Inside an air-insulated bay, an upright copper bar at 15.5 kV (8.9 kV to earth) must be held 95 mm away from the face of an earthed steel rail. An M10 bolt comes through the 4 mm rail, and another through the 10 mm bar, 25.4 mm higher; the bar is 50 mm wide. The bar is coated, and its bolt is of glass-fibre epoxy, except at one support in twelve, where a steel bolt also holds a cable lug. At the peak of a fault the bar is pushed sideways with up to 420 N, and the gap must stand a 95 kV impulse at -30 to 40 °C, with condensation possible; production needs 1,800 a year.

The part has to insulate and act as a short cantilever. Epoxy does both, and pressure gelation in a closed mould suits 1,800 a year, with the thread inserts held in the mould.

The body is a solid cylinder, 83 mm across and 95 mm long, with an 89 mm foot at the rail. Each end has a seat 18 mm across and 24 mm deep for an M10 insert. The one at the rail is central, and the one at the bar is 25.4 mm off centre, so a round body joins two bolts that do not line up.

Between the inserts 47 mm of resin remain: 95/47 = 2 kV/mm at the impulse, which is low for sound epoxy. The surface, with 95 mm and no sheds, is the weaker path. Between bare metal, 95 kV is usually given about 160 mm of air, so the 95 mm rest on the bar's coating and need the impulse test with the coated bar in place. The coating doesn't help at the support with the steel bolt: the bolt makes its insert live, and from there only about 100 mm of resin surface lead to the rail. That support, with its steel bolt and lug, must pass the same test.

The fault gives 420 N x 95 mm = 40 N m at the foot, under 1 MPa in the resin. The bolted joints decide the strength.

The part in FreeCAD (millimetres):

```python
"""Support insulator. The bar's end lies on z = 0 and the foot, at the rail, ends at z = 95; y is up."""

import FreeCAD as App
import Part
from FreeCAD import Vector

RISER_X = 76
SUPPORT_D = 83
SUPPORT_OFFSET = 25.4
INSERT_D, INSERT_L = 18, 24
VFI_BACK = 171

length, r = VFI_BACK - RISER_X, SUPPORT_D / 2

body = Part.makeCylinder(r, length - 22)
flare = Part.makeCone(r, r + 3, 3, Vector(0, 0, length - 22))
head = Part.makeCylinder(r + 3, 19, Vector(0, 0, length - 19))
part = body.multiFuse([flare, head]).removeSplitter()

bottom = [e for e in part.Edges if abs(e.CenterOfMass.z) < 1e-4]
part = part.makeFillet(3, bottom)
top = [e for e in part.Edges if abs(e.CenterOfMass.z - length) < 1e-4]
part = part.makeFillet(2, top)

part = part.cut(Part.makeCylinder(INSERT_D / 2, INSERT_L, Vector(0, SUPPORT_OFFSET, 0)))
part = part.cut(Part.makeCylinder(INSERT_D / 2, INSERT_L, Vector(0, 0, length - INSERT_L)))

result = part
Part.show(result)
```
